A slide-in power supply has a floor and two end panels; this part closes the top and both sides. Datum: floor level, middle of the front face; x right, y back, z up, mm.

- Bay 71 × 106. Panels fill x ±34, up to z 104, y 0 to 255. On the left, stay above z 8.5.
- M3 undercut flat-head screws, head 4.8 across and 0.9 high (a standard M3 head would stand 0.75 proud): top x ±25, y 14 and 248; sides y 7, z 47.5 and 86.5; y 248, z 40 and 97; y 28 and 234, z 15.5; right only, y 7, z 13.
- Handle pivots: the same M3 screws at y −5.5, z 20, both sides. The left takes up to 650 N along y.
- The opened handle's toe lands on the left front edge, along y −0.7, z 15.5 to y 10.6, z 9.
- Three spring strips, 43 long, clip through slots 13.5 across overall: y 54, at top centre and at z 61.5 on the sides.
- 20,000 a year.

The panels are 68 wide and the bay 71, so a 1 mm wall gives 70 and leaves 0.5 a side. One galvanised sheet folded to a U covers three faces without a seam, and a progressive die pierces, countersinks and folds it.

Each side runs 16 mm forward as a rounded cheek for the handle's pivot. The 650 N then acts in the plane of the sheet, where 1 mm is stiff. Below the left cheek the edge slopes at 30° to the floor, so the toe lands along its flank and not on a corner. That side ends at z 9, above the lip.

All 19 screw holes are countersunk 0.7 deep, which keeps the heads flush in the narrow gap. Each spring strip gets two slots 1.8 wide, with a 9.9 mm land between them for its feet. Three small slots also pierce the left side.

The part in FreeCAD (millimetres):

```python
"""Cover."""

from math import cos, radians, sin
import FreeCAD as App
import Part
from FreeCAD import Vector

WIDTH, HEIGHT, LENGTH = 70, 105, 255
SHEET, BEND = 1, 0.8
FOLD = SHEET + BEND
SIDE = WIDTH / 2
REBATE_TOP = 9
CHEEK_FRONT, CHEEK_Z = -16, (15.5, 41)
SIDE_SLOTS = [(34.5, 39.5, 9, 2), (95, 44, 1.5, 12), (215, 74, 1.5, 16)]  # y, z, length, height
SCREW_HOLE = 3.4
SINK_D = 4.8
SINK_DEPTH = 0.7
END_SCREW, TOP_SCREW_X, TOP_SCREW_Y, BASE_SCREW_Y, BASE_SCREW_Z = 7, 25, 14, (28, 234), 15.5
FRONT_SCREW_Z, REAR_SCREW_Z = (47.5, 86.5), (40, 97)
STOP_SCREW_Z = 13
FINGERS, FINGER_PITCH, FINGER_Y, FINGER_Z = 9, 4.75, 54, 61.5
FINGER_SPAN = 13
FINGER_SLOT, FINGER_SLOTS = 1.8, FINGER_SPAN + 0.5  # the width of each of a strip's two slots, and across both
PIVOT_Y = -5.5
PIVOT_Z = 20
SWING = 60
FRONT_TOE = (-12, -7)


def site(x, y, z, *out):
    """A screw's place on the outside of the case, with z pointing out."""
    return App.Placement(Vector(x, y, z), App.Rotation(Vector(0, 0, 1), Vector(*out)))


def both_sides(y, *heights):
    return [site(s * SIDE, y, z, s, 0, 0) for z in heights for s in (-1, 1)]


def on_top(y):
    return [site(s * TOP_SCREW_X, y, HEIGHT, 0, 0, 1) for s in (-1, 1)]


FRONT_SCREWS = on_top(TOP_SCREW_Y) + both_sides(END_SCREW, *FRONT_SCREW_Z) + both_sides(END_SCREW, STOP_SCREW_Z)[1:]
REAR_SCREWS = on_top(LENGTH - END_SCREW) + both_sides(LENGTH - END_SCREW, *REAR_SCREW_Z)
BASE_SCREWS = [at for y in BASE_SCREW_Y for at in both_sides(y, BASE_SCREW_Z)]
PIVOTS = both_sides(PIVOT_Y, PIVOT_Z)
STRIPS = [site(0, FINGER_Y, HEIGHT, 0, 0, 1), *both_sides(FINGER_Y, FINGER_Z)]


def edge_at(shape, *middle):
    """The edge whose middle is nearest to a point."""
    return min(shape.Edges, key=lambda edge: edge.CenterOfMass.distanceToPoint(Vector(*middle)))


def outline(side, *corners):
    """A block on one side of the middle, through corners (y, z) or (y, z, radius)."""
    points = [Vector(0, c[0], c[1]) for c in corners]
    block = Part.Face(Part.makePolygon(points + points[:1])).extrude(Vector(side * WIDTH, 0, 0))
    for c in corners:
        if len(c) > 2:
            block = block.makeFillet(c[2], [edge_at(block, side * WIDTH / 2, c[0], c[1])])
    return block


def rounded_slot(length, height, at, offset=0):
    """A slot through the sheet, its length along the x of its place and its height along the y."""
    slot = Part.makeBox(length, height, SHEET, Vector(-length / 2, offset - height / 2, -SHEET))
    corners = [edge_at(slot, i * length / 2, offset + j * height / 2, -SHEET / 2) for i in (-1, 1) for j in (-1, 1)]
    slot = slot.makeFillet(0.5, corners)
    slot.Placement = at
    return slot


def countersink(at):
    hole = Part.makeCylinder(SCREW_HOLE / 2, SHEET - SINK_DEPTH, Vector(0, 0, -SHEET))
    sink = hole.fuse(Part.makeCone(SCREW_HOLE / 2, SINK_D / 2, SINK_DEPTH, Vector(0, 0, -SINK_DEPTH)))
    sink.Placement = at
    return sink


def under_toe(z):
    """The point of the cover's edge on which the front toe's flank lands when the handle is open."""
    return PIVOT_Y + (FRONT_TOE[1] - PIVOT_Y + (PIVOT_Z - z) * sin(radians(SWING))) / cos(radians(SWING)), z


# the bent sheet
x, z = SIDE - SHEET, HEIGHT - SHEET
profile = Part.makePolygon([
    Vector(px, CHEEK_FRONT, pz)
    for px, pz in [
        (-SIDE, REBATE_TOP),
        (-SIDE, HEIGHT),
        (SIDE, HEIGHT),
        (SIDE, FOLD),
        (x, FOLD),
        (x, z),
        (-x, z),
        (-x, REBATE_TOP),
        (-SIDE, REBATE_TOP),
    ]
])
cover = Part.Face(profile).extrude(Vector(0, LENGTH - CHEEK_FRONT, 0))
middle = (CHEEK_FRONT + LENGTH) / 2
cover = cover.makeFillet(BEND, [edge_at(cover, s * x, middle, z) for s in (-1, 1)])
cover = cover.makeFillet(FOLD, [edge_at(cover, s * SIDE, middle, HEIGHT) for s in (-1, 1)])

# the front edge, with a cheek for each pivot
low, high = CHEEK_Z
cheek = [(0, high, 1), (CHEEK_FRONT, high, 12), (CHEEK_FRONT, low, 8)]
left, right = (
    outline(side, (LENGTH, FOLD), (LENGTH, HEIGHT), (0, HEIGHT), *cheek, *edge)
    for side, edge in ((-1, [(*under_toe(low), 1), under_toe(FOLD)]), (1, [(0, low, 1), (0, FOLD, 1)]))
)
cover = cover.common(left.fuse(right)).removeSplitter()

for y, z, length, height in SIDE_SLOTS:
    cover = cover.cut(rounded_slot(height, length, site(-SIDE, y, z, -1, 0, 0)))

for strip in STRIPS:
    for s in (-1, 1):
        offset = s * (FINGER_SLOTS - FINGER_SLOT) / 2
        cover = cover.cut(rounded_slot(FINGERS * FINGER_PITCH + 1, FINGER_SLOT, strip, offset))

for at in FRONT_SCREWS + REAR_SCREWS + BASE_SCREWS + PIVOTS:
    cover = cover.cut(countersink(at))

result = cover.removeSplitter()
Part.show(result)
```
